In a drone's direct-drive motor this part carries the magnets round the stator and drives a 660 mm propeller, at up to 3,700 rpm, 2.9 N m and 74 N of thrust, upright or hanging, in rain; 1,440 are needed a year. Heights count from the motor's mounting face: the magnet ring, 84.5 mm outside, sits from 7 to 19 mm and runs 0.4 mm off the stator, the windings end at 21 mm, a 13.4 mm spacer on the shaft ends at 24.5 mm, and the propeller sits at 33 mm on four M3 screws on a 31 mm circle. The steel shaft has an 11.04 mm seat under a 14 mm head whose underside lies at 31 mm, and the motor's fixed base ends at 1.5 mm over a diameter of 78 mm.

With only 0.4 mm of air gap, the magnets' seat must run true to the shaft. Both are therefore turned in one chucking, from 7075-T6, which allows thin walls.

The rim is 87 mm outside and 1.2 mm thick round the magnets, which stop on a shoulder at 19 mm. The roof is 1.5 mm thick, because it carries no thrust. At 40 mm diameter the peak torque shears it by 2.9 N m / 20 mm / 188 mm² = 0.8 MPa. Its underside clears the windings by 3.5 mm.

The thrust stays in the hub, 37 mm across and 8.5 mm thick. The shaft is pressed into an 11 mm bore, and its head lies in a recess, so an upright bell can't be pulled off. The hub's depth also gives the M3 threads their length.

When the motor hangs, the roof becomes a bowl, so four 2.5 mm holes near its rim let the rain out. The lower edge ends 1 mm above the base.

The model, in build123d:

```python
"""Motor bell. The magnets drive it, and it drives the propeller through four screws. The motor's mounting face lies at z = 20."""

import math
from build123d import *

BELL_D, BELL_Z, BELL_TOP, BELL_CHAMFER, BELL_BORE, CEILING = 87, 22.5, 46, 4.5, 84.6, 44.5
SEAT_D = 37
SEAT_Z = 53
PROP_PCD = 31
DRAIN_D, DRAIN_R = 2.5, 35  # rain leaves a hanging bell here
HEAD_D = 14
HEAD_T = 2
BELL_HOLE = 11
MAGNET_Z = (27, 39)
MAX = Align.MAX
MID = Align.CENTER
DOWN = (MID, MID, MAX)
CUT = Mode.SUBTRACT


def polar(r, angle):
    return r * math.cos(math.radians(angle)), r * math.sin(math.radians(angle))


PROP_SCREWS = [polar(PROP_PCD / 2, 90 * k) for k in range(4)]
DRAINS = [polar(DRAIN_R, 45 + 90 * k) for k in range(4)]


def turned(profile):
    """A solid of revolution about z from its corners (diameter, z)."""
    with BuildPart() as part:
        with BuildSketch(Plane.XZ):
            Polygon(*[(d / 2, z) for d, z in profile], align=None)
        revolve(axis=Axis.Z)
    return part.part


def bell_outside():
    return [(SEAT_D - 1, SEAT_Z), (SEAT_D, SEAT_Z - 0.5), (SEAT_D, BELL_TOP + 1.5), (SEAT_D + 3, BELL_TOP), (BELL_D - 2 * BELL_CHAMFER, BELL_TOP),
            (BELL_D, BELL_TOP - BELL_CHAMFER), (BELL_D, BELL_Z + 0.3), (BELL_D - 0.6, BELL_Z)]


def bell_inside():
    return [(BELL_BORE + 0.6, BELL_Z), (BELL_BORE, BELL_Z + 0.3), (BELL_BORE, MAGNET_Z[1]), (BELL_BORE - 2, MAGNET_Z[1]), (BELL_BORE - 2, CEILING - 3),
            (BELL_BORE - 8, CEILING), (BELL_HOLE, CEILING), (BELL_HOLE, SEAT_Z - HEAD_T - 0.4), (BELL_HOLE + 0.8, SEAT_Z - HEAD_T),
            (HEAD_D + 1, SEAT_Z - HEAD_T), (HEAD_D + 1, SEAT_Z)]


with BuildPart() as bell:
    add(turned(bell_outside() + bell_inside()))
    with Locations((0, 0, SEAT_Z)), Locations(*PROP_SCREWS):
        Cylinder(3 / 2, SEAT_Z - CEILING, align=DOWN, mode=CUT)
    with Locations((0, 0, BELL_TOP)), Locations(*DRAINS):
        Cylinder(DRAIN_D / 2, BELL_TOP - CEILING, align=DOWN, mode=CUT)

result = bell.part
```
